The brush deck of a cleaning robot is raised by turning a 20 mm steel cross shaft. Your part turns that shaft when an actuator pushes it.

Measured from the shaft's axis, the actuator's 8 mm pin works at a radius of 95 mm while lifting. The rod lies level, and the line from the shaft's axis to the pin swings 12° to each side of upright. The rod's fork is 9.6 mm wide inside and has 27 mm of depth from the pin to its root.

With the deck on the floor, the rod draws back further and must let go: the pin then needs 14 mm of free travel along the rod, so that the deck can ride up and down on its brush.

The actuator gives 500 N, and 750 N at its peak. Spray and detergent reach the part. One per machine, 200 a year.

A flat lever with a slot gives both the push and the free travel, though as drawn the travel is 0.6 mm short. I laser-cut it from 8 mm S235, which leaves 1.6 mm of play in the fork, and weld it to the shaft before powder coating.

The slot is 8.3 mm wide with 14 mm between its end centres. It lies across the lever, roughly along the rod. Its middle is 94.7 mm from the shaft, so the pin at either end works at the 95 mm radius.

With the deck on the floor, the line to the pin leans 12° and the lever 4.2° more, because the pin bears on one end of the slot. The slot is then 16.2° off the rod and gives 14 × cos 16.2° = 13.4 mm along it, where 14 mm is needed. `FLOAT` must become 15: that gives 14.4 mm along the rod, and still leaves over 5 mm of steel beyond each slot end and 24.5 mm from the pin to the far edge.

The tip has a 17 mm radius. That leaves nearly 6 mm of steel beyond each slot end, and 24 mm from the pin to the far edge, inside the fork's 27 mm.

The root has a 19 mm radius round a 20.3 mm hole. At 750 N the moment there is 71 N m. Through the hole the section modulus is 8 × (38³ − 20.3³) / (6 × 38) = 1,630 mm³, so the stress is 44 MPa.

CAD program (FreeCAD, mm):

```python
"""Lever."""

import math
import FreeCAD as App
import Part
from FreeCAD import Vector

PLATE = 8
LEVER = 95
SHAFT_D = 20
FLOAT = 14
length = math.sqrt(LEVER ** 2 - (FLOAT / 2) ** 2)
hole = 8.3
root_hole = SHAFT_D + 0.3
root_r = 19
tip_r = 17
slot = FLOAT

x0 = -PLATE / 2
tilt = math.asin((root_r - tip_r) / length)
c, s = math.cos(tilt), math.sin(tilt)

root_left = Vector(x0, -root_r * c, root_r * s)
root_right = Vector(x0, root_r * c, root_r * s)
tip_right = Vector(x0, tip_r * c, length + tip_r * s)
tip_left = Vector(x0, -tip_r * c, length + tip_r * s)

root = Part.Arc(root_left, Vector(x0, 0, -root_r), root_right)
tip = Part.Arc(tip_right, Vector(x0, 0, length + tip_r), tip_left)
outline = Part.Wire([
    root.toShape(),
    Part.LineSegment(root_right, tip_right).toShape(),
    tip.toShape(),
    Part.LineSegment(tip_left, root_left).toShape(),
])
lever = Part.Face(outline).extrude(Vector(PLATE, 0, 0))

shaft_hole = Part.makeCylinder(root_hole / 2, PLATE, Vector(x0, 0, 0), Vector(1, 0, 0))

y, r = slot / 2, hole / 2
slot_outline = Part.Wire([
    Part.LineSegment(Vector(x0, -y, length - r), Vector(x0, y, length - r)).toShape(),
    Part.Arc(Vector(x0, y, length - r), Vector(x0, y + r, length), Vector(x0, y, length + r)).toShape(),
    Part.LineSegment(Vector(x0, y, length + r), Vector(x0, -y, length + r)).toShape(),
    Part.Arc(Vector(x0, -y, length + r), Vector(x0, -y - r, length), Vector(x0, -y, length - r)).toShape(),
])
tip_slot = Part.Face(slot_outline).extrude(Vector(PLATE, 0, 0))

result = lever.cut(shaft_hole).cut(tip_slot)
Part.show(result)
```
